This part closes the top of a post in a lift table's base. The closed deck rests on it, and for delivery the whole table is lifted by eye bolts screwed into such caps.

- Sit on a square tube, 40 mm outside with a 3 mm wall, whose top is 376 mm above the floor.
- Present a flat seat at 386 mm to the deck's rest pad, which has a 16 mm hole on the post's axis.
- Take an M10 eye bolt on that axis. Its collar bears on the deck, 14 mm above the seat, and its shank is 25 mm long. Deck and pad have clearance holes, so only this part holds the thread.
- Slinging load: 1.7 kN upward, a third of the 519 kg table, because four slings seldom pull evenly.
- Resting load: 5.2 kN downward, with 400 kg on the deck's end edge near one post.
- The bolt is removed before the table is used.
- 600 a year; dry, dusty rooms.

One small plate has to be both a seat and a nut. It is a laser-cut square of S235, 38 × 38 × 10 mm, welded to the post.

The heights leave 386 − 376 = 10 mm, and the thread uses all of it. That is one bolt diameter, or more than six turns of M10. Taking half the thread's cylinder as steel, 1697 / (π × 10 × 10 / 2) gives 11 N/mm² of shear. The hole goes right through, because the bolt reaches 25 − 14 = 11 mm down and its tip must pass into the hollow post.

The plate is 1 mm smaller than the tube on every side. It still covers 2 mm of the 3 mm wall, and the step gives the corner weld a ledge. Its corners are rounded to follow the tube.

The thread is tapped after welding, so heat and spatter cannot spoil it, and it is masked when the base is powder-coated. The deck's 5.2 kN presses on the seat with only about 4 N/mm².

The model, in FreeCAD:

```python
"""Left post cap. z = 0 is the top of the post, 376 mm above the floor."""

import FreeCAD as App
import Part
from FreeCAD import Vector

LEFT_POST = (40, 40, 3)
POST_CAP_T, POST_CAP_SET = 10, 1
EYE_THREAD = 10


def post_cap(wide, deep, wall):
    """Set back for a corner weld, and tapped for the eye bolt."""
    w = wide - 2 * POST_CAP_SET
    d = deep - 2 * POST_CAP_SET
    cap = Part.makeBox(w, d, POST_CAP_T, Vector(-w / 2, -d / 2, 0))
    corners = [e for e in cap.Edges if e.BoundBox.ZLength > POST_CAP_T / 2]
    cap = cap.makeFillet(2 * wall - POST_CAP_SET, corners)
    return cap.cut(Part.makeCylinder(EYE_THREAD / 2, POST_CAP_T))


result = post_cap(*LEFT_POST)
Part.show(result)
```
